Linear guides in a glue spraying machine run on round steel rods. Adhesive mist settles on the rods and would be rolled into the bearings. A wiping element in a plastic cap at each corner of the carriage must clean the rod and keep it lightly oiled.

From the rod's axis, x into the cap:
- Rod: 8 mm diameter, hardened and chromed.
- Chamber in the cap: x 4.6 to 13, y -8 to 8.5, 6 mm deep along the rod. Its open side faces the carriage, whose end is hollow below y 7.1 and covers only the chamber's top 1.4 mm. At three of the sixteen caps a 1.2 mm steel flag plate, clamped under the cap, covers it from x 6.
- Opening toward the rod: 9 mm wide, y ±4.5, from x 2.6 to the chamber.
- The carriage moves at up to 1 m/s, in both directions.
- Caps come in left and right hands, eight of each per machine.
- Workshop staff replace the element; 1600 a year go into new machines.

A rubber lip would scrape but bring no oil, and dried latex would build up on its edge. Felt soaked in oil wipes in both directions and feeds the rod from its own store, so the piece fills the whole chamber, 6 mm thick.

A 9 mm wide nose reaches out through the opening. Its tip is hollowed to a 7.4 mm circle about the rod's axis, 0.3 mm less in radius than the rod. That light squeeze keeps the felt in touch over about a quarter of the rod's surface as it wears, with little drag.

The chamber's walls hold the felt sideways without glue, and it lifts out once the cap is off. Toward the carriage it is not safely held as drawn: at the thirteen caps without a flag plate the carriage covers only 1.4 mm of its 16.5 mm height, and when the cap leads, the rod drags the felt toward the rollers. Before the felt is made, the cap's designer is therefore asked to add a 1.2 mm steel keeper plate between cap and carriage at each of these caps, x 6 to 30 and y -10 to 18, with a 3.4 mm hole at x 18, y 13 for the cap's screw and a 2.4 mm hole at x 10, y 9.5 for its locating pip. Like the flag plate, it backs the felt over its full height from x 6. It also sets the cap out by 1.2 mm, so the X axis, which stops on its caps, keeps 891 - 2 × 1.2 = 888.6 mm of stroke for a working field of 880 mm. A steel-rule die cuts the felt's outline in one stroke. The shape is the same through its thickness, so turning it over gives the other hand.

CAD program (build123d, mm):

```python
"""Wiper felt."""

from functools import cache
from build123d import *

PROFILE_W = 44
ROD_D = 8
ROD_Y = 20
ROD_Z = 15
CARRIAGE_W = 104
SKIRT_Z = 5
WIPER_T = 8
WIPER_WALL = 2
FELT_TOP = 23.5
FELT_BACK = 33
FELT_WAY = 9
FELT_PRESS = 0.3
X, Y, Z = Vector(1, 0, 0), Vector(0, 1, 0), Vector(0, 0, 1)
CUT = Mode.SUBTRACT
ON_FLOOR = (Align.CENTER, Align.CENTER, Align.MIN)
PLAN = Plane.XY


def outline(points):
    """A polygon; a third number rounds that corner."""
    if sum(a[0] * b[1] - b[0] * a[1] for a, b in zip(points, points[1:] + points[:1])) < 0:
        points = points[::-1]
    with BuildSketch() as sketch:
        Polygon(*[p[:2] for p in points], align=None)
        for p in points:
            if len(p) > 2:
                fillet(sketch.vertices().sort_by_distance((p[0], p[1], 0))[0], p[2])
    return sketch.sketch


def rectangle(x0, x1, y0, y1, r=0):
    return outline([(x, y, r) if r else (x, y) for x, y in ((x0, y0), (x1, y0), (x1, y1), (x0, y1))])


def prism(sketch, plane, start, end, mode=Mode.ADD, taper=0):
    extrude(plane.offset(start) * sketch, amount=end - start, dir=plane.z_dir, taper=taper, mode=mode)


def at(origin, z=Z, x=None):
    z = Vector(z)
    return Location(Plane(origin, x if x is not None else Y if abs(z.X) > 0.9 else X - z * (z.X / z.dot(z)), z))


def pins(d, starts, way, length, mode=Mode.ADD):
    with Locations(*[at(p, way) for p in starts]):
        Cylinder(d / 2, length, align=ON_FLOOR, mode=mode)


def holes(d, mouths, way, depth):
    pins(d, mouths, way, depth, CUT)


def through(d, spots, top, depth=None):
    """Holes down from the height top."""
    holes(d, [(x, y, top) for x, y in spots], -Z, depth or top)


WIPER_X, FELT_T = (PROFILE_W / 2 + 0.6, CARRIAGE_W / 2), WIPER_T - WIPER_WALL


def felt_room(hand, past=0):
    """The felt's chamber, and its way to the rod."""
    inner = WIPER_X[0] + WIPER_WALL
    return (rectangle(hand * inner, hand * FELT_BACK, SKIRT_Z + WIPER_WALL, FELT_TOP, 1),
            rectangle(hand * (WIPER_X[0] - past), hand * (inner + WIPER_WALL), ROD_Z - FELT_WAY / 2, ROD_Z + FELT_WAY / 2))


@cache
def make_wiper_felt():
    """Oiled. Turned over, it serves the other hand. The rod's axis stands at x = 20, y = 15; a flag plate, or the keeper plate asked for, holds it at z = 0."""
    with BuildPart() as felt:
        for room in felt_room(1):
            prism(room, PLAN, 0, FELT_T)
        through(ROD_D - 2 * FELT_PRESS, [(ROD_Y, ROD_Z)], FELT_T)
    return felt.part


result = make_wiper_felt()
```
